- Keeps grease away from the wires that pass up through a robot's hollow main reducer.
- Datum: a shoulder at the top of a blind seat in the turning housing. Below it the seat is 45 mm across and 15 mm deep; above it the wire passage is 40 mm.
- From 18 to 32 mm below the datum it passes a gear wheel with a 46 mm bore, then a reducer with a 48 mm bore.
- A lip seal for a 45 mm shaft sits in the fixed base, 102 to 110 mm below the datum. Beyond it the opening is 48 mm.
- Turns ±180° with the housing, at up to 250° a second. It carries no load but the rub of wires and seal.
- The joint at the top must also be grease-tight.
- 120 a year.

One tube does both jobs: its top end is set in the housing with retaining compound, which also seals it, and its lower end is the seal's running surface. Stainless 304, turned from tube, won't rust under the lip. But turning leaves a fine spiral, which can carry grease past the lip, so from 100 to 111 mm below the datum the outside is plunge ground, to Ra 0.2 to 0.8 µm.

The outside is 44.96 mm, which leaves 0.04 mm for the compound and 0.5 mm all round inside the gear wheel. The bore is 40 mm, level with the passage above, so the wires meet no step. That leaves a wall of 2.5 mm. At 116 mm long the tube ends 6 mm past the seal. Tapers 1 mm long lead the top end into the seat and, in the bore at both ends, spare the wires. For the lip the same taper outside the lower end would be too small: it would narrow the tube by only 1 mm, to 43.96 mm, where a seal for a 45 mm shaft wants about 3.5 mm, so the end could catch and cut the lip. So the outside of that end tapers to 41.5 mm over 5 mm, starting 1 mm past the seal, and the bore's taper there is only 0.25 mm deep, which leaves a rim 0.5 mm wide.

The weak point is the short seat. A gap of 0.04 mm over 15 mm could let the tube lean nearly 0.3 mm at the seal, so it has to be held true while the compound sets.

The model, in CadQuery:

```python
"""J1 liner, drawn upside down: z = 0 is the datum, and z runs down the tube."""

import cadquery as cq

LEAD_IN = 0.5
BOND_GAP = 0.04
SEAL_TIP = (41.5, 5)  # the end that enters the lip seal: its diameter, and the length of its taper
J1_LINER = (45, 40, 116)  # d, bore, length


def liner_profile(liner):
    """The end at z = 0 is set in retaining compound, which also keeps the grease in; the other runs in the lip seal."""
    d, bore_d, length = liner
    r, bore = (d - BOND_GAP) / 2, bore_d / 2
    return [(bore + LEAD_IN, 0), (r - LEAD_IN, 0), (r, 1), (r, length - SEAL_TIP[1]), (SEAL_TIP[0] / 2, length), (bore + LEAD_IN / 2, length),
            (bore, length - 1), (bore, 1)]


# The lip runs between z = 102 and 110: the outside is plunge ground from 100 to 111, to Ra 0.2 to 0.8
profile = liner_profile(J1_LINER)

result = cq.Workplane("XZ").polyline(profile).close().revolve(360, (0, 0, 0), (0, 1, 0))
```
